This plate ties a four-screw lift to a robot's flat steel deck. Datum: plate centre, on the deck.

Four nuts stand on it at (±76.2, ±58.4). Each has a 60 mm flange, a 33.96 mm spigot that can be cut to suit, and four M6 screws on a 47 mm circle at 45°, reaching 5 mm below the flange. A nut pushes with up to 2.7 kN; in an emergency stop the two at one end pull up with 1.3 kN each. The nuts cannot float, so their positions must be true.

Four M6 deck screws come from below on a 152 mm circle, the first on the x axis. M5 screws hold a bracket at (90, ±15) and a clip at (24, 40), reaching 4 mm in. At (54, 22) a screw with a 9.5 mm head passes upward on its driver. Two 25 mm buffers land at (64, −14) and (−64, 14).

No screw from above may touch the deck. Stay inside a 290 mm circle. Dry indoor use, 300 a year.

Push goes straight through to the deck, so pull sets the thickness and the steel. Each pulled nut loads the plate 58 mm from the deck screw between them: 1.3 kN × 58 mm over a 60 mm width, less the M6 hole, is about 230 MPa at 6 mm thick, close to the 235 MPa at which S235 yields. A full-speed overrun onto the lower stop pulls each nut with an estimated 3.3 kN: 3.3 kN × 58 mm over the same section is about 590 MPa, two and a half times that yield, and an S235 plate would stay bent. The plate is therefore 6 mm S700MC, which yields at 700 MPa. The overrun stays 16% below that, and the emergency stop takes a third of it. As the 3.3 kN is an estimate, the overrun has to be tested. S700MC costs more than S235 and wears taps faster, but it changes no dimension. Six millimetres also holds the screws: the M6 end 1 mm and the M5 2 mm short of the deck.

The 220 × 186 mm outline, with 20 mm corners, reaches about 4 mm past the nut flanges. It is laser cut, together with a 12 mm hole for the driver and a 50 mm middle opening.

Laser edges are too rough to locate the nuts. The four 34 mm seats are therefore bored in one set-up, 0.04 mm over the spigots, with a 0.5 mm lead-in. All fixing holes are tapped through, so no loose nuts are needed. Powder coat keeps rust off; the seats and all threads are masked to keep their fit.

The part in CadQuery (millimetres):

```python
"""Base plate. Origin: the middle of the underside."""

import math
import cadquery as cq

MODULE = 2
RING_TEETH = 76
SCREW_TEETH = 20
SCREW_R = MODULE * (RING_TEETH + SCREW_TEETH) / 2
SCREW_ANGLE = 37.5  # set by the gears that turn the lift's four lead screws
STATION_ANGLES = (180 + SCREW_ANGLE, -SCREW_ANGLE, SCREW_ANGLE, 180 - SCREW_ANGLE)
EDGE = 0.5  # lead-in chamfer
BASE_L, BASE_W, BASE_T, BASE_CORNER = 220, 186, 6, 20  # steel S700MC: S235 would stay bent after an overrun onto the lower stop
BASE_OPENING = 50
CHASSIS_PCD, CHASSIS_M = 152, 6  # the plate lies flat on the vehicle's deck, screwed from below; besides those screws, only the lift's four lead screws pass the deck, in holes of 36
NUT_HUB_D = 34
NUT_PCD, NUT_M = 47, 6
SMALL_M = 5
FOOT_HOLE_X = 20
FOOT_HOLE_Y = 15
CLIP_HOLE_X = 14
TOP_CLIP_X, TOP_CLIP_Y, BASE_CLIP_X, BASE_CLIP_Y = 40, 22, 38, 40
DRIVER_HOLE = 12  # lets the screw at (54, 22) and its driver through


def polar(r, angle):
    return r * math.cos(math.radians(angle)), r * math.sin(math.radians(angle))


def circle_of(pcd, count, start=0, at=(0, 0)):
    return [(at[0] + x, at[1] + y) for x, y in (polar(pcd / 2, start + 360 * k / count) for k in range(count))]


STATIONS = [polar(SCREW_R, a) for a in STATION_ANGLES]
NUT_HOLES = [p for at in STATIONS for p in circle_of(NUT_PCD, 4, 45, at)]
CHASSIS_HOLES = circle_of(CHASSIS_PCD, 4)
PANEL_HOLES = [(BASE_L / 2 - FOOT_HOLE_X, j * FOOT_HOLE_Y) for j in (-1, 1)]
TOP_CLIP_HOLE, BASE_CLIP_HOLE = (TOP_CLIP_X + CLIP_HOLE_X, TOP_CLIP_Y), (BASE_CLIP_X - CLIP_HOLE_X, BASE_CLIP_Y)


def base_outline():
    """The plate with its middle opening and the hole for a driver."""
    return (
        cq.Sketch()
        .rect(BASE_L, BASE_W)
        .vertices()
        .fillet(BASE_CORNER)
        .reset()
        .circle(BASE_OPENING / 2, mode="s")
        .push([TOP_CLIP_HOLE])
        .circle(DRIVER_HOLE / 2, mode="s")
        .reset()
    )


plate = (
    cq.Workplane("XY")
    .placeSketch(base_outline())
    .extrude(BASE_T)
    .faces(">Z")
    .workplane(origin=(0, 0, BASE_T))
)
for holes, d in ((STATIONS, NUT_HUB_D), (NUT_HOLES, NUT_M), (CHASSIS_HOLES, CHASSIS_M), ([*PANEL_HOLES, BASE_CLIP_HOLE], SMALL_M)):
    plate = plate.pushPoints(holes).hole(d)

result = (
    plate.faces(">Z")
    .edges("%CIRCLE")
    .filter(lambda e: abs(2 * e.radius() - NUT_HUB_D) < 1e-3)
    .chamfer(EDGE)
)
```
